Two magnetic stops on the scriber's steel-faced table let the user repeat a cutting width. Each needs a knob that finger and thumb can hold, to slide the stop along the table and to pull it up off its magnets.

The knob stands on the stop's yoke, a steel channel 12.5 mm wide and 30 mm long. Take the yoke's top face as zero. An M4 button-head screw comes up through the middle of the yoke and reaches 9 mm above that face. It must draw the knob down tight. At the narrowest width a rod passes 8 mm from the knob's axis, 11.5 mm up.

The tool is used in a dry room at 15 to 30 °C, among glass and silicon dust, and is wiped with isopropanol. Hands may be gloved. With two knobs on each scriber we need 400 a year, and there is no tooling money for them.

With 400 a year and no money for a mould, the knob is turned from acetal bar. Acetal stands isopropanol and takes a cut M4 thread without an insert.

The screw enters 9 mm, more than twice its diameter. The thread is 10.2 mm deep, so the knob is tight on the yoke before the screw can run out of thread. The core hole ends at 11.4 mm and leaves 2.1 mm of solid top.

The head is 15 mm across and 10.5 mm high, for finger and thumb, and clears the rod by 0.5 mm. It stands on a neck 10 mm across and 3 mm high. The head overhangs this by 2.5 mm all round, which gives fingertips an edge to pull on when the magnets hold.

Twenty upright flutes, 0.2 mm deep, cross five rings, 0.3 mm deep, so that a dusty or gloved finger does not slip. Both rims of the head have 1.2 mm chamfers, and a shallow ring is cut in the top.

CAD program (CadQuery, mm):

```python
"""Guide knob."""

import cadquery as cq

M4 = 4
M4_CORE = 3.3
KNOB_D, KNOB_H, KNOB_CHAMFER, NECK_D, NECK_H = 15, 13.5, 1.2, 10, 3
KNOB_RING_D, KNOB_RING_W, KNOB_RING_DEPTH = 7.5, 1, 0.5
FLUTES, FLUTE_D, FLUTE_DEPTH, KNURL_W, KNURL_ROOT = 20, 2, 0.2, 0.5, 14.4  # upright flutes and the rings that cross them, for grip
FLUTE_R = (KNOB_D + FLUTE_D) / 2 - FLUTE_DEPTH
KNURL_RINGS = [(KNOB_H + NECK_H) / 2 + 1.4 * k for k in range(-2, 3)]
KNOB_THREAD, KNOB_DRILL = 10.2, 11.4


def ring(outside, bore, length, z):
    return cq.Workplane("XY", origin=(0, 0, z)).circle(outside / 2).circle(bore / 2).extrude(length)


head = (
    cq.Workplane("XY", origin=(0, 0, NECK_H))
    .circle(KNOB_D / 2)
    .extrude(KNOB_H - NECK_H)
    .edges("%CIRCLE")
    .chamfer(KNOB_CHAMFER)
)
flutes = cq.Workplane("XY").polarArray(FLUTE_R, 0, 360, FLUTES).circle(FLUTE_D / 2).extrude(KNOB_H)

knob = cq.Workplane("XY").circle(NECK_D / 2).extrude(NECK_H).union(head).cut(flutes)
for z in KNURL_RINGS:
    knob = knob.cut(ring(KNOB_D + 1, KNURL_ROOT, KNURL_W, z - KNURL_W / 2))

knob = (
    knob
    .cut(cq.Workplane("XY").circle(M4 / 2).extrude(KNOB_THREAD))
    .cut(cq.Workplane("XY").circle(M4_CORE / 2).extrude(KNOB_DRILL))
    .cut(ring(KNOB_RING_D + KNOB_RING_W, KNOB_RING_D - KNOB_RING_W, KNOB_RING_DEPTH, KNOB_H - KNOB_RING_DEPTH))
)

result = knob
```
